Inside the robot's camera head, two upright side plates hold the bearings of a tilting shaft. They are fixed at the bottom; we need a link between their tops that also carries the head's circuit board.

Origin is the middle of the shaft, x along it, z up.
- The plates' inner faces are at x = ±69. Each has two countersunk holes for M5 × 25 screws at y = ±12, z = 67, and is 16 thick.
- The head's round shell has an inside radius of 82 about the shaft.
- The board is 96 × 56 and hangs underneath, centred at x = 14. Its four M3 holes form an 87 × 47 rectangle.

A jolt pushes the shaft endwise with about 180 N. The space is dry. One a robot, 100 a year.

The bar has to keep the side plates parallel and exactly spaced, because the shaft's bearings sit in them. I use 10 mm 6061 plate, laser-cut and then milled to 138 mm, so the ends are square.

It is 58 wide. The board's screws are 47 apart, which leaves 4 mm of metal beside each hole. With its top at z = 72, the long edges lie 77.6 from the shaft's axis, 4.4 inside the shell.

Each end has two M5 threads, 12 deep, in the middle of the thickness. The screws reach 9 mm into them, and two side by side stop the bar from twisting. Four M3 holes go right through for the board. 180 N on 580 mm² of section is 0.3 N/mm², so stiffness and thread room set the thickness.

CAD program (CadQuery, mm):

```python
"""Tie bar. Joins the cheeks at the top and carries the head board."""

import cadquery as cq

PITCH = {3: 0.5, 4: 0.7, 5: 0.8, 6: 1, 8: 1.25, 12: 1}
BOARD_EDGE = 4.5
BOARDS = {"Power board": (150, 84), "Controller board": (140, 76), "Head board": (96, 56)}
HEAD_BOARD_X = 14
HEAD_X = 85
CHEEK_T = 16
CHEEK_IN = HEAD_X - CHEEK_T
TIE_Z, TIE_T, TIE_Y, TIE_SCREW_Y = 67, 10, 29, 12


def tap(y, m, depth):
    """Blind thread in the +x end, drilled three pitches deeper."""
    d = round(m - PITCH[m] + 0.01, 1)
    bottom = CHEEK_IN - depth - 3 * PITCH[m]
    return (
        cq.Workplane("XY", origin=(0, y, TIE_Z))
        .polyline([
            (CHEEK_IN + 1, 0),
            (CHEEK_IN + 1, m / 2),
            (CHEEK_IN - depth, m / 2),
            (CHEEK_IN - depth, d / 2),
            (bottom, d / 2),
            (bottom - 0.18 * d, 0),
        ])
        .close()
        .revolve(360, (0, 0, 0), (1, 0, 0))
    )


board_x, board_y = (size - 2 * BOARD_EDGE for size in BOARDS["Head board"])

bar = (
    cq.Workplane("XY", origin=(0, 0, TIE_Z))
    .box(2 * CHEEK_IN, 2 * TIE_Y, TIE_T)
    .faces(">Z")
    .workplane(origin=(HEAD_BOARD_X, 0, 0))
    .rarray(board_x, board_y, 2, 2)
    .hole(3)
)
for y in (-TIE_SCREW_Y, TIE_SCREW_Y):
    thread = tap(y, 5, 12)
    bar = bar.cut(thread).cut(thread.mirror("YZ"))

result = bar
```
